We need 600 a year of the member that ties the front and rear cross members together on each side of a robot's frame. Put the datum at the middle of its underside, on the line of the axle blocks: x outward, y along, z up.

The 3 mm cross members lie on it at both ends and stop at x 19. Through them, each axle block at y ±135 reaches down with two 8 mm pilots at x ±12, which set the wheel's toe, and takes M6 screws from below, 14 either side of the axle line. Axles of 16 mm pass outward at z 16.

Below is a plastic tub, screwed on by M4 at (−10, ±62) and (−10, ±165); it shrinks more than steel down to −10 °C. Its walls leave room to x 25 and y ±179.

Worst bending, in the vertical plane: 27 N m. The place is damp.

An angle gives a flat seat for the blocks and depth against bending from a single fold. I laser-cut it from 2 mm S355, bend it and zinc it. It is 350 long, 46 wide and 36 high, with the upright flange outside the cross members' ends.

At mid-length a 26 mm window and a slot weaken it most. About 440 mm³ of section modulus remains there: 27 N m / 440 = 61 MPa.

The flange would block the axles, so two arches, 20 wide and 26 high, cut through the bend and leave 2 mm beside and above each shaft. Cross member and block stiffen the rail at that place.

The pilot holes are reamed in a jig, since laser-cut holes would leave the toe loose. The outer tub screws get 7 × 4.5 slots along the rail, so the tub can shrink; the inner ones get round holes and locate it.

CAD program (CadQuery, mm):

```python
"""Side rail."""

import cadquery as cq

WHEELBASE = 270
AXLE_Y = WHEELBASE / 2
CLEAR = {3: 3.4, 4: 4.5, 5: 5.5, 6: 6.6}  # ISO 273 clearance holes
SHEET = 2
RAIL_IN, RAIL_OUT, RAIL_L, RAIL_H = 88, 134, 175, 36
RAIL_ARCH_W, RAIL_ARCH_H, RAIL_ARCH_R = 20, 26, 8  # for each axle, cut through the bend
RAIL_WINDOW, RAIL_SLOT, RAIL_SLOT_PITCH, RAIL_SLOT_Z = (26, 96, 8), (62, 15), 74, 20
MEMBER_W = 129
FRAME_SCREWS, FRAME_SLOT = [(100, 165), (100, 62)], 7  # the outer ones pass through slots
SADDLE_X = 110
SADDLE_SPAN = 28
PILOT_D = 8
PILOT_X = 12


def mirrored(points):
    """Each point in all four quadrants."""
    return [(sx * x, sy * y) for x, y in points for sx in (-1, 1) for sy in (-1, 1)]


def bent_section(x_in, x_out, height, thickness=SHEET):
    """The section of sheet that is bent on a radius of one thickness."""
    t = thickness
    return (
        cq.Workplane("XZ")
        .moveTo(x_in, 0)
        .lineTo(x_out - 2 * t, 0)
        .tangentArcPoint((x_out, 2 * t), relative=False)
        .lineTo(x_out, height)
        .lineTo(x_out - t, height)
        .lineTo(x_out - t, 2 * t)
        .tangentArcPoint((x_out - 2 * t, t), relative=False)
        .lineTo(x_in, t)
        .close()
    )


RAIL_PILOTS = mirrored([(PILOT_X, AXLE_Y)])


def rail_openings(pilot=PILOT_D):
    """The holes, slots and window in the right rail's web, about the line of its saddles."""
    outer, inner = ([(x - SADDLE_X, s * y) for s in (-1, 1)] for x, y in FRAME_SCREWS)
    width, length, radius = RAIL_WINDOW
    window = cq.Workplane("XY").rect(width, length).extrude(SHEET).edges("|Z").fillet(radius)
    saddle_holes = [(0, sy * AXLE_Y + s * SADDLE_SPAN / 2) for sy in (-1, 1) for s in (-1, 1)]
    return (
        cq.Workplane("XY")
        .pushPoints(saddle_holes)
        .circle(CLEAR[6] / 2)
        .pushPoints(RAIL_PILOTS)
        .circle(pilot / 2)
        .pushPoints(outer)
        .slot2D(FRAME_SLOT, CLEAR[4], 90)
        .pushPoints(inner)
        .circle(CLEAR[4] / 2)
        .extrude(SHEET)
        .union(window)
    )


flange = cq.Workplane("YZ", origin=(MEMBER_W - SADDLE_X, 0, 0))
arches = (
    flange.rarray(WHEELBASE, 1, 2, 1)
    .rect(RAIL_ARCH_W, 2 * RAIL_ARCH_H)
    .extrude(RAIL_OUT - MEMBER_W)
    .edges("|X")
    .fillet(RAIL_ARCH_R)
)
slots = (
    cq.Workplane("YZ", origin=(MEMBER_W - SADDLE_X, 0, 0))
    .pushPoints([(i * RAIL_SLOT_PITCH, RAIL_SLOT_Z) for i in (-1, 0, 1)])
    .slot2D(*RAIL_SLOT)
    .extrude(RAIL_OUT - MEMBER_W)
)

result = (
    bent_section(RAIL_IN - SADDLE_X, RAIL_OUT - SADDLE_X, RAIL_H)
    .extrude(RAIL_L, both=True)
    .cut(arches)
    .cut(slots)
    .cut(rail_openings())
)
```
